Each leg of a small gantry has an upright plate that is stiff sideways but soft fore and aft. Please design the piece that stiffens it from behind. Two per machine make 120 a year.

The upright is 15 thick, 55 wide and 410 high, and stands on the deck. Datum: its back face at deck level, on its middle line. Four M6 screws come through it from the front, at heights 25, 125, 245 and 345, and reach 12 past its back.

Behind it lies a foot plate, 12 thick, 55 wide and 80 deep. Two M6 screws come up through it, 35 and 60 behind the datum, and reach 15 above it.

The machine's head and lift weigh 115 N; take that as hanging 125 in front of the datum, which is on the safe side. Each leg takes half. The head sets a gap that is read in micrometres, so stiffness counts and strength hardly does. The air is that of a dry laboratory.

Each leg takes 57 N x 125 mm, about 7 N·m, which bends the upright about its thin side. There it has only 55 x 15³ / 12 = 15,500 mm⁴. A web on edge uses the foot's full depth instead. At 150 above the foot it is still 56 deep, and 15 x 56³ / 12 = 220,000 mm⁴, some fourteen times as much.

The moment's effect on the lean is greatest near the base, so the web tapers from 80 at the foot to 17 at the top. It is 398 high, since it stands on the 12 mm foot.

It is 15 thick, which leaves 4.5 on each side of an M6 thread in its edge. Even at the highest thread the web is 27 deep, enough for a blind hole.

I start from a laser-cut blank of 6061 and mill it all round, because the front and bottom edges set the leg square. Anodising finishes it.

CAD program (OpenSCAD, mm):

```openscad
// Gusset. Its origin lies on top of the foot, 12 above the brief's datum;
// x points forward to the upright, z up.

$fn = 96;
eps = 0.01;

PITCH = [[3, 0.5], [4, 0.7], [5, 0.8], [6, 1], [8, 1.25]];
GANTRY_H = 410;
GANTRY_T = 15;
GUSSET_BASE = 80;
GUSSET_TIP = 17;
SOLE_T = 12;
GUSSET_SCREW_Z = [25, 125, 245, 345];
SOLE_GUSSET_X = [-60, -35];

high = GANTRY_H - SOLE_T;

// Blind tapped hole, down from z = 0, for a screw that goes in so far:
// the thread runs on 1.5 pitches, the drill 2 more.
module tap(m, engaged) {
    pitch = lookup(m, PITCH);
    core = (m - pitch) / 2;
    thread = engaged + 1.5 * pitch;
    deep = thread + 2 * pitch;
    rotate_extrude()
        polygon([
            [0, eps], [m / 2, eps], [m / 2, -thread],
            [core, -thread], [core, -deep], [0, -deep - 0.6 * core]
        ]);
}

module gusset() {
    difference() {
        rotate([90, 0, 0])
            linear_extrude(height = GANTRY_T, center = true)
                polygon([[-GUSSET_BASE, 0], [0, 0], [0, high], [-GUSSET_TIP, high]]);

        for (z = GUSSET_SCREW_Z)
            translate([0, 0, z - SOLE_T])
                rotate([0, 90, 0])
                    tap(6, 12);

        for (x = SOLE_GUSSET_X)
            translate([x, 0, 0])
                rotate([180, 0, 0])
                    tap(6, 15);
    }
}

gusset();
```
